Background: a pair of equal rollers carries the far end of a small rubber track on a robot's flipper, one on each side of a support arm. Sizes are from the middle plane of the bearing between them.

- The bearing's inner ring is 7 mm wide and 12.2 mm in outside diameter. The arm's faces lie 3.7 mm to one side and 4.3 to the other, and the roller must fit either side.
- Both turn with an 8 mm axle that ends 13.2 mm out. An M5 screw with a 10 mm washer closes each end.
- The track's teeth run on the roller at a radius of 29 mm, in a row from 3.3 to 15.7 mm out.
- Load 250 N radially, about 300 rpm, in mud and water.
- 160 a year.

Mud shouldn't pack in or rust anything, and the load is small: 250 N on an 8 mm axle over 10 mm is about 3 MPa. Sintered PA12 carries that without a mould.

The rim is 9.5 mm wide and 3.5 mm thick, with 0.8 mm chamfers so the teeth don't catch its edges. Six 3 mm spokes join it to a 28 mm hub and leave openings for mud to fall through.

The rim starts 5 mm out, which clears the nearer arm face by 0.7 mm. Only a 12 mm boss reaches in to 3.5 mm, so it touches the bearing's inner ring and nothing that stands still.

The hub ends at 13.5 mm, 0.3 mm past the axle. The screw grips the nylon first, then the washer meets the axle's end and limits the squeeze.

The part in FreeCAD (millimetres):

```python
"""Idler. One of the pair that the idler arm runs between."""

import FreeCAD as App
import Part
from FreeCAD import Vector

IDLER_R = 29

IDLER_HUB, IDLER_FACE = 3.5, 13.5

inner, outer = 5, 14.5
chamfer = 0.8

# Rim
profile = [
    (IDLER_R - 3.5, inner),
    (IDLER_R - chamfer, inner),
    (IDLER_R, inner + chamfer),
    (IDLER_R, outer - chamfer),
    (IDLER_R - chamfer, outer),
    (IDLER_R - 3.5, outer),
]
points = [Vector(r, 0, z) for r, z in profile]
section = Part.Face(Part.makePolygon(points + points[:1]))
rim = section.revolve(Vector(0, 0, 0), Vector(0, 0, 1), 360)

# Spokes
spoke = Part.makeBox(IDLER_R - 2 - 10, 3, outer - inner, Vector(10, -1.5, inner))
spokes = [spoke.rotated(Vector(0, 0, 0), Vector(0, 0, 1), k * 60) for k in range(6)]

# Hub
hub = Part.makeCylinder(14, IDLER_FACE - inner, Vector(0, 0, inner))
boss = Part.makeCylinder(6, inner - IDLER_HUB, Vector(0, 0, IDLER_HUB))
bore = Part.makeCylinder(4.2, outer)

part = rim.multiFuse(spokes + [hub, boss]).removeSplitter()
result = part.cut(bore).removeSplitter()
Part.show(result)
```
